- Job: one of four equal arms of a welded vacuum cross. It carries gas from the centre to a flange.
- Datum: the centre of the cross, with z outward along this arm.
- Two equal arms leave at 90 degrees, to either side. A branch of the same diameter and bore leaves at 90 degrees to all of them. The side opposite the branch has no port and must be closed.
- Outer end: seats at z = 97 mm in a flange socket 70.3 mm across, and is welded from inside, flush with a 66 mm bore.
- Joints to the neighbours are TIG welded and must be vacuum tight, with a fit-up gap under 0.2 mm.
- Load: 1 bar from outside. Baked at 450 °C.
- Needed: 1,600 a year.

The socket and the flush bore lead straight to stock tube, 70 mm outside with a 2 mm wall. I choose 304L because its low carbon suits welding, and it stands the bake bare. Under 1 bar the plain wall sees 0.1 x 34 / 2 = 1.7 MPa.

Equal tubes at right angles meet in planes at 45 degrees, so the inner end gets three flat mitres: one toward each neighbouring arm and one toward the branch. Flat cuts can be milled closely enough for the 0.2 mm gap. Beside each neighbour the outside of the tube is 62 mm long. On the side without a port it keeps its full 97 mm and reaches the centre, where it meets the other arms and closes the wall without a cap.

The outer end is faced square, because it sets the flange's distance from the centre. Its outside edge has a 0.3 mm chamfer to enter the socket.

The model, in CadQuery:

```python
"""Arm tube."""

import math

import cadquery as cq

REACH = 105  # centre to each mating face
TUBE_D = 70
BORE = 66
MITRE = 45
ARM_MITRES = (0, 180, 90)  # toward the two neighbouring arms, and toward the branch
EDGE_BREAK = 0.3
SETBACK = 8  # mating face to the tube's end; the flush bores are fused there, and the bead isn't drawn
TUBE_L = REACH - SETBACK

tube = (
    cq.Workplane("XY")
    .circle(TUBE_D / 2)
    .circle(BORE / 2)
    .extrude(TUBE_L)
    .faces(">Z")
    .edges(cq.selectors.RadiusNthSelector(-1))
    .chamfer(EDGE_BREAK)
)

# everything below the mitre plane that rises toward +x
rise = REACH * math.tan(math.radians(MITRE))
waste = (
    cq.Workplane("XZ")
    .polyline([(-REACH, -rise), (REACH, -rise), (REACH, rise)])
    .close()
    .extrude(REACH, both=True)
)

for side in ARM_MITRES:
    tube = tube.cut(waste.rotate((0, 0, 0), (0, 0, 1), side))

result = tube
```
